- Inside a robot's forearm, four motor leads twist by ±200° behind this point; the part holds them still from here on.
- Datum: the forearm's own axis, with x along it.
- Leads: two of 4.5 mm and two of 4, bundled with a cable tie 3.6 wide and 1.2 thick. The bundle runs along x, straight above the axis, with its top at 28.5 mm.
- Forearm: a flat side face 66 mm from the axis, with two M4 threads at x 402 and 418, 41 mm above the axis. Below them is a window whose upper edge is 33 mm above the axis.
- A cover closes the side. It leaves 7 mm over the face, up to 49 mm above the axis.
- Load: the leads' pull, a few newtons. Dry, closed space. 300 a year.

The leads lie 66 mm in from the only face with threads, so the part is an angle: a foot on that face and a blade through the window. The load is slight, and 1.5 mm galvanised sheet is stiff enough and needs no paint. It is laser-cut and bent once.

The blade's top lies 30 mm above the axis, 3 mm under the window's edge. It is 82 mm long and so reaches 16 mm past the bundle's middle. At 30 mm wide it keeps the two screws 16 mm apart, which stops the bracket from turning.

Two slots stand 5.3 mm to either side of the axis. The tie goes up through one and down through the other, and draws the bundle against the blade. Each slot is 4.4 by 2 mm, 0.8 more than the tie both ways.

The foot is 18 mm high and ends 46.5 mm above the axis. With low button heads it stays under the cover.

The part in FreeCAD (millimetres):

```python
"""Tie bracket."""

import math
import FreeCAD as App
import Part
from FreeCAD import Vector

CLEARANCE = {3: 3.4, 4: 4.5, 5: 5.5, 6: 6.6, 8: 9, 10: 11, 12: 13.5}

SHELF_THICK = 1.5
SIDE_Y = 66
TIE_X, TIE_Z, TIE_SIZE, TIE_SLOT = 410, 30, (82, 30, 18), (4.4, 2, 5.3)  # its blade's top; long, wide, high; a slot for the tie, and how far off the axis
TIE_HOLES = [(x, TIE_Z + 11) for x in (TIE_X - 8, TIE_X + 8)]

SHELF_BEND = 1.5
TIE_SLOTS = [SIDE_Y + s * TIE_SLOT[2] - TIE_SLOT[1] / 2 for s in (1, -1)]
TIE_SCREWS = [(TIE_X - x, z - TIE_Z + SHELF_THICK) for x, z in TIE_HOLES]

# x = 0 is the face that lies on the forearm's side, z = 0 the blade's underside
(long, wide, high), t = TIE_SIZE, SHELF_THICK
y = -wide / 2
bend_x, bend_z = SHELF_BEND, t + SHELF_BEND


def bend_point(r, angle):
    """A point on the bend, at a radius and an angle in degrees."""
    a = math.radians(angle)
    return Vector(bend_x + r * math.cos(a), y, bend_z + r * math.sin(a))


outer, inner = SHELF_BEND + t, SHELF_BEND
profile = Part.Wire([
    Part.Arc(bend_point(outer, 180), bend_point(outer, 225), bend_point(outer, 270)).toShape(),
    *Part.makePolygon([
        bend_point(outer, 270),
        Vector(long, y, 0),
        Vector(long, y, t),
        bend_point(inner, 270),
    ]).Edges,
    Part.Arc(bend_point(inner, 270), bend_point(inner, 225), bend_point(inner, 180)).toShape(),
    *Part.makePolygon([
        bend_point(inner, 180),
        Vector(0, y, high),
        Vector(-t, y, high),
        bend_point(outer, 180),
    ]).Edges,
])
bracket = Part.Face(profile).extrude(Vector(0, wide, 0))

slots = [Part.makeBox(TIE_SLOT[1], TIE_SLOT[0], t + 2, Vector(x, -TIE_SLOT[0] / 2, -1)) for x in TIE_SLOTS]
screws = [Part.makeCylinder(CLEARANCE[4] / 2, t + 1, Vector(-t - 0.5, u, v), Vector(1, 0, 0)) for u, v in TIE_SCREWS]
for tool in slots + screws:
    bracket = bracket.cut(tool)

result = bracket
Part.show(result)
```
